Service staff open the rear of a servo motor to reach its encoder. This piece closes that opening against dust. Heights are in mm from the motor's rear rim, positive outward.

- Opening: bore 47, rim about 51 outside.
- Four M2 threads at (±10.3, ±17.9) from the shaft axis, in bosses whose tops lie at −4.3. A 2 × 1 O-ring on each boss must be squeezed to 0.8.
- Encoder cables, within 15 of the axis, rise to +0.3.
- The piece must come off after years in place without harm to the seal.
- It may stand up to 20 above the rim; nothing may protrude sideways past the rim.
- Still air, no load beyond handling.
- 20,000 a year.

It is a shallow lid with a hollow and a spigot, so I die cast it in A380 and turn only the spigot and its sealing face.

The spigot is 46.96 mm across and reaches 3.5 mm into the opening. Its end stops 0.8 mm above the bosses, which squeezes each small O-ring by a fifth and seals the screw holes. A groove round the spigot carries the main O-ring.

The plate stands 2.5 mm above the rim. A 36 mm hollow runs up to 0.5 mm above the rim, which clears the cables and leaves a 2 mm wall. The four holes are countersunk, so the heads lie flush and add no length.

An O-ring joint sticks after years. Two notches, about 5 mm wide and 1 mm high, open at the edge of the plate. They end 24 mm from the axis, outside the bore, so a blade can lift the lid without touching the seal.

CAD program (FreeCAD, mm):

```python
"""Encoder cover.

Z runs outward along the shaft axis. The motor's rear rim, the brief's zero, lies at Z = 190 (SHIELD_END).
"""

import FreeCAD as App
import Part
from FreeCAD import Vector
from math import radians, tan

CLEARANCE = {2: 2.2, 2.5: 2.7, 3: 3.4, 4: 4.5}
SUNK_HEAD = 4.48  # ISO 10642, M2
BODY_GLAND_W = 1.4
BODY_GLAND_DEPTH = 0.8
LEAD_IN = 0.4
SPIGOT_PLAY = 0.04
STOCK = 0.5  # on cast faces that are machined
FRAME = 55
SHIELD_END = 190
MOUTH_D = 47
COVER_SCREWS = [(10.3, 17.9), (-10.3, 17.9), (-10.3, -17.9), (10.3, -17.9)]
COVER_D = 50.4
COVER_T = 2.5
COVER_SPIGOT = 3.5
COVER_HOLLOW = 36
COVER_GLAND_AT, COVER_WALL, COVER_EDGE_R = 187.7, 2, 0.8
PRY_W, PRY_H, PRY_AT = 5, 1, 24.05  # two notches for a blade, outside the seal


def lean(depth, angle):
    return depth * tan(radians(angle))


def turned(*points):
    """A solid of revolution about Z through (radius, z) corners."""
    corners = [Vector(r, 0, z) for r, z in points]
    profile = Part.Face(Part.makePolygon(corners + corners[:1]))
    return profile.revolve(Vector(0, 0, 0), Vector(0, 0, 1), 360)


def ring(bore, d, z0, z1):
    return turned((bore / 2, z0), (d / 2, z0), (d / 2, z1), (bore / 2, z1))


def drafted(d, z0, z1, angle):
    """A round boss or core that is d across at z0 and narrows toward z1."""
    height = abs(z1 - z0)
    return Part.makeCone(d / 2, d / 2 - lean(height, angle), height, Vector(0, 0, z0), Vector(0, 0, z1 - z0))


def circles_at(part, z):
    """The round edges that lie at z."""
    return [e for e in part.Edges if isinstance(e.Curve, Part.Circle) and abs(e.CenterOfMass.z - z) < 0.01]


def pry_notches():
    z, height = SHIELD_END - STOCK, STOCK + PRY_H
    sections = []
    for rise in (0, height):
        inset = lean(rise, 4)
        x0, x1 = PRY_AT + inset, PRY_AT + PRY_W - inset
        y = (PRY_W + 0.2) / 2 - inset
        corners = [Vector(x0, -y, z + rise), Vector(x1, -y, z + rise), Vector(x1, y, z + rise), Vector(x0, y, z + rise)]
        sections.append(Part.makePolygon(corners + corners[:1]))
    notch = Part.makeLoft(sections, True, True)
    return [notch, notch.rotated(Vector(0, 0, 0), Vector(0, 0, 1), 180)]


def cover_casting():
    face, top, tip = SHIELD_END - STOCK, SHIELD_END + COVER_T, SHIELD_END - COVER_SPIGOT
    part = drafted(COVER_D, face, top, 3)
    part = part.makeFillet(COVER_EDGE_R, circles_at(part, top))
    part = part.fuse(drafted(MOUTH_D + 2 * STOCK, face, tip, 3)).removeSplitter()
    core = drafted(COVER_HOLLOW, tip, top - COVER_WALL, 5)
    core = core.makeFillet(1, circles_at(core, top - COVER_WALL))
    part = part.cut(core)
    for notch in pry_notches():
        part = part.cut(notch)
    return part


spigot, top, tip = (MOUTH_D - SPIGOT_PLAY) / 2, SHIELD_END + COVER_T, SHIELD_END - COVER_SPIGOT
part = cover_casting()
part = part.cut(turned((spigot - LEAD_IN, tip), (spigot, tip + LEAD_IN), (spigot, SHIELD_END), (FRAME, SHIELD_END), (FRAME, tip)))
part = part.cut(ring(MOUTH_D - 2 * BODY_GLAND_DEPTH, FRAME, COVER_GLAND_AT, COVER_GLAND_AT + BODY_GLAND_W))
down = Vector(0, 0, -1)
for x, y in COVER_SCREWS:
    at = Vector(x, y, top)
    hole = Part.makeCylinder(CLEARANCE[2] / 2, top - tip + 1, at, down)
    sink = Part.makeCone(SUNK_HEAD / 2, 0, SUNK_HEAD / 2, at, down)
    part = part.cut(hole.fuse(sink))

result = part.removeSplitter()
Part.show(result)
```
